Design a cover for the open ends of an aluminium transom box; each transom needs two, so 400 a year. It keeps dirt and insects out of the two chambers, but they must be able to breathe, because damp air gets in.

Measure from the box's outer front face and its mid-height. The box is 141 mm deep and 60 mm high, with a 3 mm front wall and 2.5 mm elsewhere. An inner web, 2.5 mm thick, is centred at 63 mm. Ports for 4.2 mm tapping screws with 8 mm heads, 3.5 mm high, lie at 67 and 121 mm, each 24.5 mm above and below the middle. A moving steel flag passes near the end, so nothing may stand out more than 7 mm, heads included. There is no load.

With no load and 7 mm of room, a flat sheet is enough: 1.5 mm of 5052-H32, laser cut, tumbled and anodised. With the 3.5 mm screw heads it stands out 5 mm.

The plate measures 137.9 × 57.4 mm. It laps the walls by 1.2 mm all round, which closes the chambers and keeps its edge inside the box's outline. The corners have a 1 mm radius.

Four 4.8 mm holes give the tapping screws some play. Four vents, two to each chamber, let damp air out. Each is a cross of five 1.2 mm holes, 3 mm apart, because fly screen has openings of about 1.2 mm. A single 2.5 mm hole would stop wasps and bees, but let ants, gnats and mosquitoes through. The small holes keep these out as well as fly screen does; only the tiniest ants and midges still pass. Together the five open 5.7 mm² against the 4.9 mm² of the single hole. Everything mirrors about mid-height, so the same plate turns over to fit the other end.

The model, in CadQuery:

```python
"""End plate.

x runs rearward from a line 33 mm behind the box's outer front face, y upward from its mid-height; z = 0 lies on the box's end.
"""

import cadquery as cq

BEAM_H = 60
WALL = 2.5
BOX_FRONT, BOX_BACK, FRONT_WALL = -33, 108, 3
PORTS = [(y, z) for y in (34, 88) for z in (-24.5, 24.5)]
SHEET_T, PLATE_LAP, PLATE_HOLE = 1.5, 1.2, 4.8  # thickness, lap on the walls, screw holes
VENT_D, VENT_PITCH = 1.2, 3  # holes as fine as fly screen, five to a vent
VENT_CROSS = [(0, 0), (VENT_PITCH, 0), (-VENT_PITCH, 0), (0, VENT_PITCH), (0, -VENT_PITCH)]
VENTS = [(y + u, z + v) for y in (24, 77) for z in (-16, 16) for u, v in VENT_CROSS]

high = BEAM_H / 2 - WALL + PLATE_LAP
front = BOX_FRONT + FRONT_WALL - PLATE_LAP
back = BOX_BACK - WALL + PLATE_LAP

plate = (
    cq.Workplane("XY")
    .center((front + back) / 2, 0)
    .rect(back - front, 2 * high)
    .extrude(SHEET_T)
    .edges("|Z")
    .fillet(1)
)
holes = (
    cq.Workplane("XY")
    .pushPoints(PORTS)
    .circle(PLATE_HOLE / 2)
    .extrude(SHEET_T)
    .pushPoints(VENTS)
    .circle(VENT_D / 2)
    .extrude(SHEET_T)
)

result = plate.cut(holes)
```
